- A flat cable must cross two moving rods and a spring inside a slim instrument without touching them. This part keeps them apart.
- Datum: a ledge of the frame, and the axis of a fixed Ø3 guide rod that rises through it. x right, y back, heights upward.
- Moving rods: Ø2, at x -5.5 and 6.5, sliding up to 9 mm, with 0.15 of side play.
- Return spring round the guide rod: outside Ø4.4. Its lower end stands 1.0 above the ledge, with 2.6 to 4.4 N.
- Cable: 6.5 wide, 0.15 thick, centred 6.1 above the ledge, running along x just behind the cover.
- Cover at y -3.4; frame wall at y 3.4.
- A stop on that wall, x 4.5 to 9.9, reaches forward to y 1.9; its underside is at 7.0.
- The pusher comes down to 11.0.
- Board from x 10.7; Ø8.4 barrel at x -15.
- Dry air, 1,000 a year.

One block that encloses all three moving things is simpler than a shield for each. Acetal insulates and is kind to rods that brush it; the block is milled.

It is 10.6 high, 0.4 below the pusher's lowest point, and 6.6 deep between wall and cover. The rods pass through Ø2.8 holes. The spring stands in a Ø4.8 bore on a 1 mm floor, and so holds the guard down on the ledge. No screw is needed. The Ø3.1 hole in that floor locates it on the guide rod.

Across the front runs a lane 7 high, its floor at y -2.9. With the cover it leaves 0.5 for a cable of 0.15. The wall between lane and spring is 0.5 at its thinnest.

At the back right, the block is cut down to 6.9, so that it slips under the stop with 0.1 to spare. The stop then also keeps it from lifting.

CAD program (build123d, mm):

```python
"""Cable guard."""

from build123d import *

WIDTH = 75
THICK = 13
FACE = 4.4
LEAD_IN = 0.3
WALL = 1
INNER = FACE - WALL
ROOM_R = 1.6
ROOM_BAR = 16.5
DOSE = 38
EJECT = 7
GUIDE_X = 50.5
GUIDE_D = 3
CARRIAGE_Z = 88.8
CARRIAGE_TOE = 2.8
RODS = (45, 57)
ROD_WAY = 2.8
PUSHER_TOP = CARRIAGE_Z - CARRIAGE_TOE - DOSE
PUSHER_H = 13.5
PUSHER_Z = PUSHER_TOP - PUSHER_H
STOP_X, STOP_H = (55, 60.4), 4
STOP_Z = PUSHER_Z - EJECT - STOP_H
GUARD_R, GUARD_H, GUARD_FLOOR, GUARD_BORE, GUARD_PLAY, GUARD_LANE = 3.3, 10.6, 1, 4.8, 0.1, (7, 0.5)  # the lane: wide, and deep behind the cover
LINK_Z = 22.6
UP = (0, 0, 1)
DOWN = (0, 0, -1)
FRONT = (0, -1, 0)


def upright(y):
    """The plane at that y, with x and height as its axes."""
    return Plane.XZ.offset(-y)


def level(z):
    return Plane.XY.offset(z)


def outline(plane, corners):
    """A closed sketch through corners (u, v) or (u, v, radius)."""
    with BuildSketch(plane) as sketch:
        Polygon(*[corner[:2] for corner in corners], align=None)
        for u, v, *radius in corners:
            if radius:
                fillet(sketch.vertices().sort_by_distance((u, v, 0))[0], radius[0])
    return sketch.sketch


def box_corners(u0, v0, u1, v1, *radius):
    return [(u0, v0, *radius), (u1, v0, *radius), (u1, v1, *radius), (u0, v1, *radius)]


def half_section(steps):
    """The sketch that is revolved about z, from (diameter, z) or (diameter, z, radius)."""
    return outline(Plane.XZ, [(d / 2, *rest) for d, *rest in steps])


def hole(at, along, *steps, mouth=0.0):
    """A stepped hole from (diameter, depth) pairs, with a 45 degree mouth."""
    first = steps[0][0]
    section = [(0, 0), (first + 2 * mouth, 0), (first, mouth)]
    for (d, depth), (following, _) in zip(steps, [*steps[1:], (0, 0)]):
        section += [(d, depth), (following, depth)]
    with BuildPart() as cutter:
        revolve(half_section(list(dict.fromkeys(section))), Axis.Z)
    return Plane(at, z_dir=along) * cutter.part


def slot(plane, centre, length, width, turn=0):
    with BuildSketch(plane) as sketch:
        with Locations(centre):
            SlotOverall(length, width, rotation=turn)
    return sketch.sketch


def guard_plan(z):
    return slot(level(z), (sum(RODS) / 2 - GUIDE_X, 0), RODS[1] - RODS[0] + 2 * GUARD_R, 2 * GUARD_R)


def guard_step():
    """The step by which the guard lies under the pusher's lower stop, on its floor."""
    return outline(level(STOP_Z - GUARD_PLAY - ROOM_BAR), box_corners(STOP_X[0] - 0.6 - GUIDE_X, 0, WIDTH - GUIDE_X, THICK, ROOM_R))


def guard_lane():
    """The flat cable's lane, on its floor."""
    (wide, deep), z = GUARD_LANE, LINK_Z - ROOM_BAR
    return outline(upright(deep - INNER), box_corners(-THICK, z - wide / 2, THICK, z + wide / 2))


with BuildPart() as guard:  # it shuts in both rods and the return spring, which stands on its floor; the flat cable runs between it and the cover
    extrude(guard_plan(0), GUARD_H, dir=UP)
    extrude(guard_step(), GUARD_H, dir=UP, mode=Mode.SUBTRACT)
    extrude(guard_lane(), WALL, dir=FRONT, mode=Mode.SUBTRACT)
    add([hole((0, 0, GUARD_H), DOWN, (GUARD_BORE, GUARD_H - GUARD_FLOOR), mouth=0.2), hole((0, 0, 0), UP, (GUIDE_D + GUARD_PLAY, GUARD_H), mouth=LEAD_IN),
         *[hole((x - GUIDE_X, 0, 0), UP, (ROD_WAY, GUARD_H), mouth=LEAD_IN) for x in RODS]], mode=Mode.SUBTRACT)

result = guard.part
```
